Protects the work from a clamp's hard plastic jaw.

- The jaw ends in a flat plate 34 mm wide and 3.8 mm thick, with a rounded top. It stands from 28 to 112 mm above the clamp's bar axis.
- The plate's long edges are free for at least 5 mm behind it. A 30 mm wide rib crosses behind its foot.
- Parts on the bar reach 21 mm above the axis; stay above them.
- Load: 2,500 N, spread over the face or concentrated at either end.
- It must not dent or stain softwood, must shed glue, and must go on and come off by hand.
- Two per clamp, 100,000 a year.

Softwood needs a compliant, broad face, so the pad is TPU and wider than the plate: 40 mm, and about 90 mm high. With the grooves taken off, 2,500 N gives roughly 1 MPa on the wood when it is spread over the face. Concentrated on the last 20 mm at either end, it bears on less than 600 mm²: over 4 MPa, while light softwood dents across the grain from about 3 MPa. The pad doesn't meet the brief there, and no TPU pad on this plate can. Even without grooves and rounding, 20 x 40 mm would see 3.1 MPa, and a wider pad gains little, since TPU beyond the plate has nothing stiff behind it. The lead engineer has to choose. Either the clamp's instructions ask for a hardwood block 100 mm long, laid across the pad against such work: 20 x 100 mm brings the pressure down to 1.25 MPa. Or both jaws get a plate 60 mm wide and 8 mm thick, with a pad to suit: the grooves and the rounding leave about 980 mm² of the last 20 mm, and 2.6 MPa. The thickness is needed because the plate then stands out 15 mm on each side of the rib behind its foot. At 3.8 mm its edges would bend away by about half a millimetre, at nearly 100 MPa, and leave the load to the middle; at 8 mm they give by less than 0.1 mm, at 22 MPa. The block leaves the jaws as they are, but the user has to remember it.

There are 5 mm of TPU between plate and work. A skirt runs round the plate and holds the pad sideways. Its clearance is 0.2 mm at the rim, and the draft narrows this to between 0.12 and 0.05 mm at the plate itself, so a tight pad stretches a little over it. Four lips, two on each long side and each 9 mm long, hook 0.7 mm behind the plate. They are small enough to strip off the mould's core and to snap over the plate by hand, so there is no glue or screw.

The pad pulls straight from the mould and parts at the skirt's rim. The clamping face has three V-grooves across and one along its height. Its edges are rounded by 1 mm so that they don't print a line in the wood. For the same reason the sides run straight between the grooves: a recess only 0.8 mm deep between the upper two, cut after the rounding, would take nearly all of it away and leave 24 mm of each long edge sharp.

The part in CadQuery (millimetres):

```python
"""Pad. The clamping face lies on Z = 0, the skirt below it."""

import math

import cadquery as cq

DRAFT = 1
PLAY = 0.2
FACE_X, FACE_T, FACE_HALF = 5, 3.8, 17
FACE = [(0, 28), (FACE_HALF, 28.4, 2), (FACE_HALF, 108, 2), (0, 115, 40)]  # half outlines run from the middle, round one side, to the middle
PAD_T, PAD_HALF, PAD_FOOT = 13.5, 20, 25
PAD = [(0, PAD_FOOT), (PAD_HALF, PAD_FOOT, 3), (PAD_HALF, 110, 3), (0, 118.5, 43)]
PAD_GROOVES, GROOVE_W = [45, 69, 93], 3
LIP, LIP_L, LIP_Y = 0.7, 9, (42, 96)


def outline(corners):
    """A closed wire through corners (x, y), rounded where they are (x, y, radius)."""
    wire = cq.Wire.makePolygon([cq.Vector(c[0], c[1], 0) for c in corners], close=True)
    for x, y, radius in (c for c in corners if len(c) == 3):
        corner = cq.Vector(x, y, 0)
        vertex = min(wire.Vertices(), key=lambda v: (v.Center() - corner).Length)
        wire = wire.fillet2D(radius, [vertex])
    return wire


def both_sides(half):
    """The corners of a symmetric outline from those of its right half."""
    return half + [(-c[0], *c[1:]) for c in half[-2:0:-1]]


def drafted(wire, z0, z1):
    """A prism of the outline from z0 to z1, toward which it narrows by the draft."""
    return (
        cq.Workplane("XY")
        .add(wire.translate(cq.Vector(0, 0, z0)))
        .toPending()
        .extrude(z1 - z0, taper=DRAFT)
    )


pad = drafted(outline(both_sides(PAD)), -PAD_T, 0).faces(">Z").edges().fillet(1)

# the side notches widen toward the clamping face
flare = PAD_T * math.tan(math.radians(DRAFT))
notches = (
    cq.Workplane("XY")
    .pushPoints([(side * PAD_HALF, y) for side in (-1, 1) for y in PAD_GROOVES])
    .polygon(4, GROOVE_W + 2 * math.sqrt(2) * flare)
    .extrude(-PAD_T, taper=DRAFT)
)
pad = pad.cut(notches)

pocket = outline(both_sides(FACE)).offset2D(PLAY, "intersection")[0]
pad = pad.cut(drafted(pocket, -PAD_T, -FACE_X))

cross_grooves = (
    cq.Workplane("YZ")
    .pushPoints([(y, 0) for y in PAD_GROOVES])
    .polygon(4, GROOVE_W)
    .extrude(PAD_HALF, both=True)
)
long_groove = cq.Workplane("XZ").polygon(4, GROOVE_W + 1).extrude(-130)
pad = pad.cut(cross_grooves).cut(long_groove)

edge, back = FACE_HALF, -FACE_X - FACE_T
for y in LIP_Y:
    lip = (
        cq.Workplane("XZ", origin=(0, y, 0))
        .polyline([(edge + 0.5, back), (edge - LIP, back), (edge - LIP, back - 0.8), (edge + 0.5, back - 3.5)])
        .close()
        .extrude(LIP_L / 2, both=True)
    )
    pad = pad.union(lip).union(lip.mirror("YZ"))

result = pad
```
